The front cross shaft of a pool cleaner turns in the two side walls of an ABS chassis, on glass-filled nylon hubs. A bearing is needed between each hub and its wall.

Datum: the outer face of the wall's boss, which is 23.9 mm across.
- Seat in the boss: 18.0 mm at the face, narrowing inward by 0.55° a side, 7.3 mm deep, with free space behind.
- Hub's journal: 14.0 mm near the face and 13.8 mm at 7.5 mm inward. It enters from outside.
- Hub's shoulder: 1.7 mm outside the face, at least 18 mm across. It must not rub on the boss.
- Load: up to 200 N across, at 45 rpm; light end thrust.
- Pool water and fine grit get in; nobody will grease it.
- Volume: 60,000 a year.

Glass-filled nylon would wear an ABS wall, so a separate acetal bush takes the rubbing, with pool water as its only lubricant. Pressure is 200 / (14 × 9) = 1.6 MPa at 0.03 m/s, which is light duty.

The outside follows the seat's taper and is 0.08 mm larger, so it tightens as it is pressed home. The bore is 14.15 mm at the inner end and opens to 14.3 mm at the flange, because the mould's pin draws out that way. That leaves the journal about 0.35 mm of play on its diameter while the parts are dry and not yet pressed together. The press fit closes the bore by up to 0.08 mm, and the nylon journal swells in water by up to about 0.1 mm, so 0.15 mm or more stays in use, still room for water and fine grit to pass.

A 23 mm flange, 1.5 mm thick, takes the shoulder's thrust and leaves 0.2 mm of end gap. One 0.5 mm chamfer leads the bush into its seat, and another leads the journal into the bore.

The model, in CadQuery:

```python
"""Bush."""

import math
import cadquery as cq

FIT_DRAFT = 0.55
JOURNAL_D = 14
BUSH_D = 18
BUSH_FLANGE_D = 23
BUSH_L = 7.5
BUSH_FLANGE_T = 1.5

slope = math.tan(math.radians(FIT_DRAFT))
body_r = (BUSH_D + 0.08) / 2
bore_r = (JOURNAL_D + 0.15) / 2

bush = (
    cq.Workplane("XZ")
    .polyline([
        (bore_r, -BUSH_L),
        (body_r - BUSH_L * slope, -BUSH_L),
        (body_r, 0),
        (BUSH_FLANGE_D / 2, 0),
        (BUSH_FLANGE_D / 2, BUSH_FLANGE_T),
        (bore_r + (BUSH_L + BUSH_FLANGE_T) * slope, BUSH_FLANGE_T),
    ])
    .close()
    .revolve(360, (0, 0, 0), (0, 1, 0))
)
bush = bush.faces("<Z").edges(cq.selectors.RadiusNthSelector(-1)).chamfer(0.5)
bush = bush.faces(">Z").edges(cq.selectors.RadiusNthSelector(0)).chamfer(0.5)

result = bush
```
